An electric cylinder tilts each leg of a giant figure sideways, through 10°. Its upper eye pulls and pushes on a pair of identical lugs, and this is one lug.

Measure from the hip's roll axis, towards the figure's middle and up. The cylinder's pin, 50 mm, lies 530 mm inboard and 20 mm up. The lug stands on a steel deck whose top is 170 mm below the axis and whose inner edge is 320 mm inboard; the deck goes on outboard from there. The cylinder stands nearly upright. Its eye is 56 mm wide and runs between the lugs. A round keeper holds the pin with four M8 on a 76 mm circle.

The cylinder gives 125 kN, shared by the pair. It works outdoors. Four lugs a year.

The pin hangs 210 mm beyond the deck's edge, so the lug is a short cantilever that leans inboard. I cut it by laser from 20 mm S355 and weld it to the deck along a 190 mm foot.

That foot is the weakest section. Half the cylinder's force, 62.5 kN, acts 305 mm from its middle: 19 kN m / (20 × 190² / 6) = 158 MPa, plus 16 MPa direct. Against a yield of 345 MPa at this thickness that is a factor of about two, and the weld lies just there, so it needs full penetration and a check for cracks in service.

Above the foot the plate widens. Its top edge is 270 mm above the deck, then it narrows to an eye of 55 mm radius. This leaves 13 mm of metal outside the keeper's M8 threads. The 50 mm seat is bored after welding, through both lugs in one pass, so the pin slides in straight.

The model, in FreeCAD:

```python
"""Hip lever. x runs outboard and z up; the hip's roll axis lies at x = -130, z = 700."""

import math
import FreeCAD as App
import Part
from FreeCAD import Vector

KEEPER_SCREWS = (38, 4, 8)  # a bolt circle: r, count, m
ROLL_RAM_PIN = 50
LUG_T = 20
LUG_R = 55
HIP_DECK = (480, 530)
HIP_DECK_X = (-450, 430)
HIP_LEVER = (-660, 720)


def outline(*nodes):
    """A face through corners (x, z) and, anticlockwise, round circles (x, z, r); a negative r is a hollow."""
    nodes = [(*n, 0)[:3] for n in nodes]
    heads = [math.atan2(b[1] - a[1], b[0] - a[0]) - math.asin((b[2] - a[2]) / math.dist(a[:2], b[:2])) for a, b in zip(nodes, nodes[1:] + nodes[:1])]
    on = lambda n, head: Vector(n[0] + n[2] * math.sin(head), 0, n[1] - n[2] * math.cos(head))
    edges = []
    for k, node in enumerate(nodes):
        if node[2]:
            way = math.copysign(1, node[2])
            sweep = way * (way * (heads[k] - heads[k - 1]) % math.tau)
            edges.append(Part.Arc(on(node, heads[k - 1]), on(node, heads[k - 1] + sweep / 2), on(node, heads[k])).toShape())
        edges.append(Part.makeLine(on(node, heads[k]), on(nodes[(k + 1) % len(nodes)], heads[k])))
    return Part.Face(Part.Wire(edges))


def plate(face, t):
    return face.translated(Vector(0, -t / 2, 0)).extrude(Vector(0, t, 0))


def drill(shape, d, spots):
    return shape.cut([Part.makeCylinder(d / 2, 2 * LUG_T, Vector(x, -LUG_T, z), Vector(0, 1, 0)) for x, z in spots])


def ring(r, count, centre=(0, 0)):
    return [(centre[0] + r * math.cos(a), centre[1] + r * math.sin(a)) for a in (math.tau * (k + 0.5) / count for k in range(count))]


def pin_seat(shape, d, centre=(0, 0)):
    """H7 bore for a pin, and tapped holes for its keeper plate."""
    r, count, m = KEEPER_SCREWS
    shape = drill(shape, d, [centre])
    return drill(shape, m, ring(r, count, centre))


part = plate(outline((HIP_DECK_X[0], HIP_DECK[1]), (-260, HIP_DECK[1]), (-290, 800), (*HIP_LEVER, LUG_R), (-560, 640)), LUG_T)
result = pin_seat(part, ROLL_RAM_PIN, HIP_LEVER)
Part.show(result)
```
